Clean water has to reach a turning mop roller evenly. Design the pipe that spreads it.

Lengths run from the middle of the roller, left being negative.

- Roller: 300 mm long, so −150 to +150.
- Holder: a slit sleeve of 6.2 mm bore in the hood above the roller, from −166 to +166. The slit faces the roller.
- Supply: a push-in elbow for 6 mm pipe, which takes 9 mm of it and must stay outside the hood's left end. Its outer end may reach −190.
- The right end must not stand out of the hood, and must be closed.
- Flow: 0.15 L/min from a metering pump, with detergent in the water.
- Both ends of the roller should get as much water as its middle.
- One per robot, 2,000 robots a year.

Tube of 6 mm outside and 4 mm inside fits both the sleeve and the elbow as sold, so it only needs sawing and drilling. Stainless steel 304 stands the detergent.

It is 345 mm long, from −180 to +165. That leaves 14 mm outside the hood for the elbow and keeps the right end 1 mm inside. There the bore is opened to 4.1 mm over 8 mm, for a glued 4 mm pin as a plug.

Eight jets in one line, 40 mm apart, cover −140 to +140. Even flow depends on their size. At 0.6 mm the water leaves at 2.5 / 8 / 0.28 = 1.1 m/s, while in the tube it moves at only 0.2 m/s. Each jet needs at least 1,000 × 1.1² / 2 = 600 Pa for that. Friction from the first jet to the last, at 0.1 m/s on average, takes 32 × 0.001 × 0.1 × 0.28 / 0.004² = 56 Pa, and the slowing water gives back up to 20 Pa of it. So the jets need about 11 times the pressure that the flow along the tube can disturb. Flow goes with the root of pressure, so the last jet gives at most 5% less than the first.

CAD program (CadQuery, mm):

```python
"""Drip tube. z runs along it from its left end, 180 left of the roller's middle; the jets point along +x, toward the roller."""

import cadquery as cq

HOOD_HALF = 166
DRIP_D = 6
DRIP_Y = -180
JET_D = 0.6

DRIP_L, DRIP_HOLES, PLUG_L = HOOD_HALF - 1 - DRIP_Y, [40 + 40 * k for k in range(8)], 8

jets = (
    cq.Workplane("YZ")
    .pushPoints([(0, z) for z in DRIP_HOLES])
    .circle(JET_D / 2)
    .extrude(DRIP_D)
)

drip = (
    cq.Workplane("XY")
    .circle(DRIP_D / 2)
    .circle((DRIP_D - 2) / 2)
    .extrude(DRIP_L)
    .cut(jets)
    .copyWorkplane(cq.Workplane("XY", origin=(0, 0, DRIP_L)))
    .hole(DRIP_D - 1.9, PLUG_L)
)

result = drip
```
